- Carries the clamp that anchors a robot's cable bundle inside its base. The bundle must stay held when the bottom plate is removed.
- Datum: midpoint between two seats in the base, which face down.
- Seats: M4 threads at y ±65, each in a round recess of Ø17.
- The bottom plate's upper face is 6 mm below the seats. Bar and screw heads must fit between.
- Clamp, on the bar's upper side: a Ø3 peg at the datum and an M4 screw at y −16, its head below. The foot is 10 mm wide.
- Load: a 50 N tug on the bundle, up or down.
- Dry, indoors.
- 1,000 a year, one in each robot.

A straight strip between the two seats is enough. It is laser cut from 3 mm DC01, tumbled so that no edge cuts a lead, and zinc plated.

Thickness is set from both sides. There are 6 mm to the bottom plate; 3 mm of bar and a 2.2 mm button head leave 0.8 mm. Under 50 N at the middle the moment is 50 × 130 / 4 = 1,625 N mm. At the peg hole the section is 11.8 × 3 mm, so the stress is 92 MPa, and the bar bends about 0.3 mm. That is for a tug down. The bundle lies above the peg, which is loose in its hole, so a tug up pries at the clamp's screw alone. The moment there is 25 × 81 = 2,025 N mm on 10.5 × 3 mm, or 129 MPa. DC01 yields from about 140 MPa, so the bar holds, with little to spare.

It is 15 mm wide with round ends, which drop into the 17 mm recesses with 1 mm all round. The peg hole is 3.2 mm, and beside the clamp's screw it keeps the clamp from turning. Both end holes are 4.5 mm, which leaves the M4 screws 0.25 mm of play all round.

The model, in build123d:

```python
"""Clamp bar. The brief's datum is at (11, 0, 3) here: the upper face, z = 3, lies against the seats."""

import math
from collections import namedtuple
from build123d import *

def cos(degrees):
    return math.cos(math.radians(degrees))


def tan(degrees):
    return math.tan(math.radians(degrees))


def polar(radius, degrees, about=(0, 0)):
    return about[0] + radius * cos(degrees), about[1] + radius * cos(degrees - 90)


def ring(diameter, count, start=0, about=(0, 0)):
    return [polar(diameter / 2, start + 360 * k / count, about) for k in range(count)]


LEAD_IN = 0.5
PITCH = {3: 0.5, 4: 0.7, 5: 0.8, 6: 1, 8: 1.25, 9: 0.75, 10: 1.5}
CLEAR = {3: 3.4, 4: 4.5, 5: 5.5, 6: 6.6, 8: 9}
EDGE_BREAK, SLOT_FLARE = 0.3, 30  # on cut edges that a hand meets, and at this angle round the mouth of a pin's slot
CENTRE = [(0, 0)]
Clamp = namedtuple("Clamp", "bore width screw foot")
BUNDLE_CLAMP = Clamp(15, 10, 4, (0, -16))
PEG_HOLE = 3.2
BAR_X = 11
BAR_W = 15
BAR_SPAN = 130
BAR_SCREWS, BASE_CLAMP_AT = ring(BAR_SPAN, 2, 90, (BAR_X, 0)), [(BAR_X, 0)]
PLATE_T = 3
WORLD, FLIP = Location(), Rot(180, 0, 0)


def circles(d, at=CENTRE):
    with BuildSketch() as outline:
        with Locations(*at):
            Circle(d / 2)
    return outline.sketch


def prism(outline, z0, z1, draft=0, plane=Plane.XY):
    """The outline drawn from z0 to z1, narrowing by the draft as it goes."""
    solids = []
    for face in outline.faces():
        solid = Solid.extrude(plane.offset(z0) * face, plane.z_dir * (z1 - z0))
        walls = [f for f in solid.faces() if abs(f.normal_at().dot(plane.z_dir)) < 0.5]
        solids.append(solid.draft(walls, plane.offset(z0), draft if z1 > z0 else -draft) if draft else solid)
    return Part(solids)


def hole_profile(cut):
    """Radius and depth along a round feature, from its mouth."""
    r, depth = cut.d / 2, abs(cut.z1 - cut.z0)
    if cut.kind == "tap":
        core = r - PITCH[cut.d] / 2
        return [(r, 0), (r, depth), (core, depth), (core, depth + 2 * PITCH[cut.d])]
    if cut.kind == "seat":
        return [(r + LEAD_IN, 0), (r, LEAD_IN), (r, depth)]
    if cut.kind == "ream":
        return [(r + 0.3, 0), (r, 0.3), (r, depth), (r - 0.1, depth), (r - 0.1, depth + 0.6)]
    return [(r, 0), (r, depth)]


def turned(profile):
    """A body of revolution about Z from its corners (radius, z)."""
    with BuildPart() as body:
        with BuildSketch(Plane.XZ):
            Polygon(*profile, align=None)
        revolve(axis=Axis.Z)
    return body.part


def on(frame, points, z=0, flip=False, turn=0):
    """Places at points of a frame, at height z, turned about and, if flipped, facing down its Z."""
    frame = frame.location if isinstance(frame, Plane) else frame
    return [frame * Pos(x, y, z) * Rot(0, 0, turn) * (FLIP if flip else WORLD) for x, y in points]


def track_outline(cut):
    centre, radius, first, last = cut.at
    with BuildSketch() as track:
        if last - first == 360:
            with Locations(centre):
                Circle(radius + cut.d / 2)
                Circle(radius - cut.d / 2, mode=Mode.SUBTRACT)
        else:
            SlotArc(Edge.make_three_point_arc(*(polar(radius, a, centre) for a in (first, (first + last) / 2, last))), cut.d)
    return track.sketch


def slot_mouth(cut):
    with BuildSketch() as mouth:
        add(cut.at)
        offset(amount=EDGE_BREAK)
    return mouth.sketch


def machine(cuts):
    """Cuts the features from the part that is being built."""
    for cut in cuts:
        if cut.kind == "slot":
            add(prism(slot_mouth(cut), cut.z0, cut.z0 + math.copysign(EDGE_BREAK / tan(SLOT_FLARE), cut.z1 - cut.z0), SLOT_FLARE, cut.plane), mode=Mode.SUBTRACT)
        if cut.kind in ("pocket", "slot", "track"):
            add(prism(track_outline(cut) if cut.kind == "track" else cut.at, cut.z0, cut.z1, plane=cut.plane), mode=Mode.SUBTRACT)
        else:
            profile = hole_profile(cut)
            tool = turned([(0, 0), *profile, (0, profile[-1][1])])
            with Locations(*on(cut.plane, cut.at, cut.z0, cut.z1 < cut.z0)):
                add(tool, mode=Mode.SUBTRACT)


def shifted(points, dx=0, dy=0):
    return [(x + dx, y + dy) for x, y in points]


def clamp_bar_blank():
    """Spans the base above its bottom plate, so that the harness stays clamped when that comes off."""
    with BuildSketch() as blank:
        with Locations((BAR_X, 0)):
            SlotCenterToCenter(BAR_SPAN, BAR_W, rotation=90)
        add(circles(CLEAR[4], BAR_SCREWS + shifted(BASE_CLAMP_AT, *BUNDLE_CLAMP.foot)), mode=Mode.SUBTRACT)
        add(circles(PEG_HOLE, BASE_CLAMP_AT), mode=Mode.SUBTRACT)
    return blank.sketch


blank = clamp_bar_blank()
thickness = PLATE_T
cuts = ()
edge = 0

with BuildPart() as part:
    extrude(blank, thickness, dir=(0, 0, 1))
    if edge:
        chamfer([e for face in part.faces().filter_by(Plane.XY) for e in face.outer_wire().edges()], edge)
    machine(cuts)

result = part.part
```
